- Job: holds a hand-held tile saw at its set depth. The saw swings on a hinge over a steel base, and an M6 wing screw clamps it to this part.
- Datum: the hinge axis. The base's flat top lies 17 mm below it and runs back to 167 mm from it.
- The screw sits 5.5 degrees above the horizontal at full depth and 42.5 degrees when raised. Both ends need a stop.
- The saw's clamp face is 19.5 mm wide, curved about the hinge at a radius of 156.5 mm.
- A bracket under the screw has two prongs, 17.4 mm apart, that must straddle this part and slide along it.
- Load: 204 N down along the screw's path at the full-depth stop.
- Wet, with stone slurry.
- 30,000 a year.

The screw travels on an arc, so the strap is an arc too: 2 mm S355 with its inner face at 156.5 mm, to lie flat on the clamp face. It is 17 mm wide, which leaves 0.4 mm between the prongs.

The slot is 7 mm wide for the M6 screw and leaves 5 mm of steel on each side. Its ends are placed so that the screw touches them at exactly 5.5 and 42.5 degrees, and no separate stops are needed.

At the bottom the strap turns in toward the hinge as a 20 mm foot, spot welded to the base. At the stop, 204 N acts about 6 mm outside the line where the foot starts to bend up: 204 x 6 / 11.3 mm³ = 108 MPa, well below the yield of 355.

A progressive die cuts the strap and bends the foot, with an inside radius of one thickness. The curve is rolled afterwards. Chrome plating keeps rust off the sliding faces. The top corners are rounded to 8 mm, as they stand up beside the user's hand.

The part in OpenSCAD (millimetres):

```openscad
// Depth strap. Curved about the hinge, its origin; the slot's ends stop the wing screw.

$fn = 96;

BLADE_D = 125;
SPINDLE_Z = BLADE_D / 2;
CUT_DEPTH = 38;
HINGE = [-84.5, -5.5];
HINGE_Z = SPINDLE_Z + HINGE[1];
BASE_T = 2;
BASE_TOP = CUT_DEPTH + BASE_T;
BEND_R = 2;
CORNER_R = 2;
STRAP_TIP_R = 8;
STRAP_R = 156.5;
STRAP_T = 2;
STRAP_W = 17;
STRAP_START = -3;
STRAP_END = 46;
STRAP_FOOT = 20;
SLOT_W = 7;
CLAMP_ANGLE = 5.5;
LIFT = 37;
SLOT_ENDS = [CLAMP_ANGLE + 0.18, CLAMP_ANGLE + LIFT - 0.18];
eps = 0.01;

function polar(radius, angle, centre = [0, 0]) =
    centre + radius * [cos(angle), sin(angle)];

function arc(radius, from, to, centre = [0, 0]) =
    [for (i = [0:$fn]) polar(radius, from + (to - from) * i / $fn, centre)];

// Where the strap's straight end meets its foot, about the hinge.
function strap_corner() =
    let (r = STRAP_R + STRAP_T / 2, a = STRAP_START, z = BASE_TOP + STRAP_T / 2 - HINGE_Z)
    [r * cos(a) + (r * sin(a) - z) * tan(a), z];

r = STRAP_R + STRAP_T / 2;
x = strap_corner()[0];
z = strap_corner()[1];

// Centre of the bend between the foot and the straight end
bend_z = z + STRAP_T / 2 + BEND_R;
bend_x = (STRAP_R - BEND_R - bend_z * sin(STRAP_START)) / cos(STRAP_START);
bend = [bend_x, bend_z];

module strap() {
    rotate([90, 0, 0])
        linear_extrude(STRAP_W, center = true)
            polygon(concat(
                [[x - STRAP_FOOT, z - STRAP_T / 2]],
                arc(BEND_R + STRAP_T, -90, STRAP_START, bend),
                arc(STRAP_R + STRAP_T, STRAP_START, STRAP_END),
                arc(STRAP_R, STRAP_END, STRAP_START),
                arc(BEND_R, STRAP_START, -90, bend),
                [[x - STRAP_FOOT, z + STRAP_T / 2]]
            ));
}

// Rounds a corner at the origin, with the material towards -x and -y
module corner_cut(radius) {
    linear_extrude(3 * STRAP_T, center = true)
        translate([-radius, -radius])
            difference() {
                square(radius + eps);
                circle(radius);
            }
}

module slot() {
    hull()
        for (a = SLOT_ENDS)
            rotate([0, 90 - a, 0])
                cylinder(d = SLOT_W, h = 200);
}

difference() {
    strap();

    for (side = [0, 1])
        mirror([0, side, 0]) {
            // Tip
            rotate([0, -STRAP_END, 0])
                translate([r, STRAP_W / 2, 0])
                    rotate([90, 0, 90])
                        corner_cut(STRAP_TIP_R);

            // Foot
            translate([x - STRAP_FOOT, STRAP_W / 2, z])
                mirror([1, 0, 0])
                    corner_cut(CORNER_R);
        }

    slot();
}
```
